Robot cables in a loose braid twist by 155° each way inside a fixed steel tube, and over years they would rub on its wall and its end edges. This part protects them and must leave a free bore of at least 40 mm. The tube stands upright, 172 mm long, with a bore of 48 mm and an outside of 55 mm; the edge of a roof, which turns with the robot, stands 5 mm above one side of its top end. The part goes in from above, before the tube is pushed up from below through a 55 mm shaft seal to its place under the roof, so it may not stand out past the tube's outside. It has to stay in place through cold and ageing, and is needed 400 times a year.

Cables want a smooth, slippery wall, and acetal gives that without grease. The shape is round throughout, so I turn it from tube.

The bore is 42 mm, with 1.5 mm chamfers at both mouths where the cables bend over the edge. Most of the outside is 47.3 mm, so it drops in freely. Only the top 30 mm is 48.1 mm, a light press in the 48 mm bore. A press along the whole length would be hard to push home with a wall of 2.65 mm.

Plastic creeps and shrinks in the cold, so I don't rely on that grip. A collar of 53 mm, 3 mm thick, rests on the tube's end. The liner can't fall, and the roof 2 mm above the collar keeps it from climbing out. At the bottom it reaches 3 mm past the tube, so the steel edge there is covered too.

CAD program (OpenSCAD, mm):

```openscad
// Tube liner. z = 0 is the underside of the robot's base: the steel tube stands from z = 167 to 339, and TUBE_TOP is the top of the liner's collar.

$fn = 96;

BASE_TOP = 175;
TUBE_BORE = 48;
TUBE_FLANGE = [80, 4];
TUBE_Z = BASE_TOP - 4;
TUBE_TOP = 342;

// an acetal liner hangs by its collar on the tube and covers its bore and both its lips; it is tight by so much over so long
LINER_BORE = 42;
LINER_COLLAR = [53, 3];
LINER_GRIP = [0.1, 30];

module tube_liner(edge = 0.3, lip = 1.5) {
    collar = LINER_COLLAR[0] / 2;
    thick = LINER_COLLAR[1];
    bore = LINER_BORE / 2;
    long = LINER_GRIP[1];
    grip = (TUBE_BORE + LINER_GRIP[0]) / 2;
    shank = (TUBE_BORE - 0.7) / 2;
    low = TUBE_Z - TUBE_FLANGE[1] - thick;
    neck = TUBE_TOP - thick;

    outside = [
        [shank - edge, low],
        [shank, low + edge],
        [shank, neck - long - 2],
        [grip, neck - long],
        [grip, neck],
        [collar - edge, neck],
        [collar, neck + edge],
        [collar, TUBE_TOP - edge],
        [collar - edge, TUBE_TOP]
    ];
    hollow = [
        [bore + lip, TUBE_TOP],
        [bore, TUBE_TOP - lip],
        [bore, low + lip],
        [bore + lip, low]
    ];

    rotate_extrude()
        polygon(concat(outside, hollow));
}

tube_liner();
```
